The two front casters of an office cabinet need a firm seat under its thin sheet floor.

Datum: underside of the floor, centre of the width, front line of the case.

- Casters: M10 x 15 stems at x = ±375, y = 40, screwed in from below. Their seat must be 20 mm below the floor, level with that of the rear casters.
- Each stem turns into a flanged weld nut, 26.5 mm across the flange and 12.5 mm high.
- The floor's front flange hangs down at y = 1.6 and its side flanges at x = ±448.4. About 25 mm below the floor, a lip of the case's front rail turns back to y = 6; the part goes in past it. The space behind is free as far as y = 280.
- The part is joined to the floor from below, and the joining tools need access to both of its long edges.
- One caster carries up to 62 kg. Walls hold the floor up at x = 50 and x = ±449.
- Needed: 4,000 a year.

The seat has to be 20 mm down and the nut needs a flat inside, so a hat section suits: crown below, flanges against the floor. I fold it from 2 mm DC01, laser cut, and spot weld it on; it is coated with the case, with the nuts' threads masked.

The crown is 36 mm wide outside. Inside the bends that leaves 28 mm flat for the 26.5 mm nut flange. The 15 mm flanges end at y = 7 and 73, so both stay open to the electrodes. In front, these pass between the rail's lip at y = 6 and the channel's wall at y = 22. That is 16 mm, so the lower electrode has to be a slim one of 13 mm; a 16 mm one would touch.

Strength is checked at the stem hole. The left caster has the longer span. With 610 N at x = -375, between walls at -449 and 50, the bending moment is 610 x 74 x 425 / 499 = 38 Nm. The section there has about 900 mm³, so it sees 43 MPa.

One 895 mm length carries both casters and stiffens the floor's front edge. It leaves about 1 mm to each side flange. The holes are 11 mm, which gives the M10 stems room.

The part in CadQuery (millimetres):

```python
"""Caster channel. A hat section under the front of the floor.

The origin is under the crown, midway between the stem holes: 20 mm below the floor and 40 mm behind the front line of the case.
"""

import cadquery as cq

PLATE_T = 2
CASTER_X = 375
WEIGHT = (870, 160, 20)
STEM_D = 10
CHANNEL_L, CHANNEL_W, CHANNEL_LAP = 895, 36, 15  # narrow, so that electrodes pass on both sides of it


def both_sides(half):
    return [(-x, y) for x, y in reversed(half)] + half


y, h = CHANNEL_W / 2, WEIGHT[2] - PLATE_T
lower = both_sides([(y, 0), (y, h), (y + CHANNEL_LAP, h)])
upper = both_sides([(y - PLATE_T, PLATE_T), (y - PLATE_T, h + PLATE_T), (y + CHANNEL_LAP, h + PLATE_T)])

channel = (
    cq.Workplane("YZ")
    .polyline(lower + upper[::-1])
    .close()
    .extrude(CHANNEL_L / 2, both=True)
)

# inside of the bends
channel = (
    channel.edges("|X")
    .filter(lambda e: abs(e.Center().y) < y + 1 and 1 < e.Center().z < h + 1)
    .fillet(PLATE_T)
)

# outside of the bends
channel = (
    channel.edges("|X")
    .filter(lambda e: abs(e.Center().y) < y + 1 and not 1 < e.Center().z < h + 1)
    .fillet(2 * PLATE_T)
)

# caster stems
channel = (
    channel.faces("<Z")
    .workplane(origin=(0, 0, 0))
    .pushPoints([(-CASTER_X, 0), (CASTER_X, 0)])
    .hole(STEM_D + 1)
)

result = channel
```
